A tilting solar panel hangs between two rotary shafts. At each end a bracket joins the panel's main tube to the shaft's flange. Measure from the flange face and the shaft's axis.

- Flange: 54 mm across, two M5 threads on a 40 mm circle, on the line square to the panel. At one end a cable comes out of the flange's 11 mm bore through a grommet that needs a 14 mm hole.
- Tube: 40 x 40 mm, its end 29 mm from the flange. Its centre line runs parallel to the axis, 13 mm behind it, so that the panel balances.
- Two M5 bolts cross the tube at 44 and 74 mm from the flange, parallel to the panel.
- Loads: 85 N of panel weight, and up to 30 N m about the shaft.
- -70 to +50 °C, inside a helium hull. While the hull is slack, its 0.2 mm cloth can lie against the bracket, and must not catch on it.
- Make four a year.

The bracket must turn the tube with the shaft, so it is a U that grips two sides of the tube. It is bent from 60 x 4 mm strip in 5052, which takes a 4 mm inside radius. At four a year that needs no tool of its own.

The legs stand 40.2 mm apart, 0.1 mm clear of the tube on each side, and reach 86 mm from the flange, 12 mm past the outer bolt. Their holes lie 13 mm off the middle to follow the tube, and still leave 14 mm of metal to the strip's edge.

Two 5.5 mm holes in the base take the flange screws. At 20 mm radius, 30 N m puts 750 N on each. The 14 mm hole between them takes the grommet.

Two of the legs' four corners stand 23 mm in front of the tube, where square ones can tear the slack hull. So all four are rounded to 10 mm, and the strip's edges to 1 mm all round, on both faces. At four a year this is filed by hand. The holes need only deburring: screws or the grommet cover them, and the one left open, at the end without a cable, is flush in the base between the legs.

The part in CadQuery (millimetres):

```python
"""Spar bracket."""

import cadquery as cq

WHEEL_PCD = 40
SPAR = 40
SPAR_DROP, SPAR_BOLTS_X = 13, (2005, 2035)  # the spar lies under the axis, so that the panel balances
BRACKET_X, BRACKET_T, BRACKET_W = 2079, 4, 60
BRACKET_CORNER_R, BRACKET_EDGE_R = 10, 1  # the slack hull can lie against the bracket
CLEAR = {3: 3.4, 4: 4.5, 5: 5.5, 6: 6.6, 8: 8.5, 12: 12.5, 20: 20.5}

BRACKET_BENDS = (1.5 * BRACKET_T, BRACKET_X - SPAR_BOLTS_X[0] + 12 - 2 * BRACKET_T, SPAR + 0.2 - 2 * BRACKET_T)  # middle radius, leg, base


def make_spar_bracket():
    """z = 0 lies on a slew shaft's flange; the legs take the main spar."""
    r, leg, base = BRACKET_BENDS
    height = leg + 2 * BRACKET_T
    inner_r, outer_r = r - BRACKET_T / 2, r + BRACKET_T / 2

    channel = (
        cq.Workplane("XY", origin=(0, 0, BRACKET_T))
        .box(base + 2 * inner_r, 2 * BRACKET_W, height, centered=(True, True, False))
        .edges("|Y and <Z")
        .fillet(inner_r)
    )
    bracket = (
        cq.Workplane("XY")
        .box(base + 2 * outer_r, BRACKET_W, height, centered=(True, True, False))
        .edges("|Y and <Z")
        .fillet(outer_r)
        .cut(channel)
    )
    bracket = bracket.edges("|X and >Z").fillet(BRACKET_CORNER_R)
    bracket = bracket.edges("|Y and >Z").fillet(BRACKET_EDGE_R)  # from the legs' ends it runs on round the whole strip

    flange_holes = (
        cq.Workplane("XY")
        .circle(7)
        .pushPoints([(0, WHEEL_PCD / 2), (0, -WHEEL_PCD / 2)])
        .circle(CLEAR[5] / 2)
        .extrude(2 * BRACKET_T, both=True)
    )
    spar_holes = (
        cq.Workplane("YZ")
        .pushPoints([(-SPAR_DROP, BRACKET_X - x) for x in SPAR_BOLTS_X])
        .circle(CLEAR[5] / 2)
        .extrude(SPAR, both=True)
    )
    return bracket.cut(flange_holes).cut(spar_holes)


result = make_spar_bracket()
```
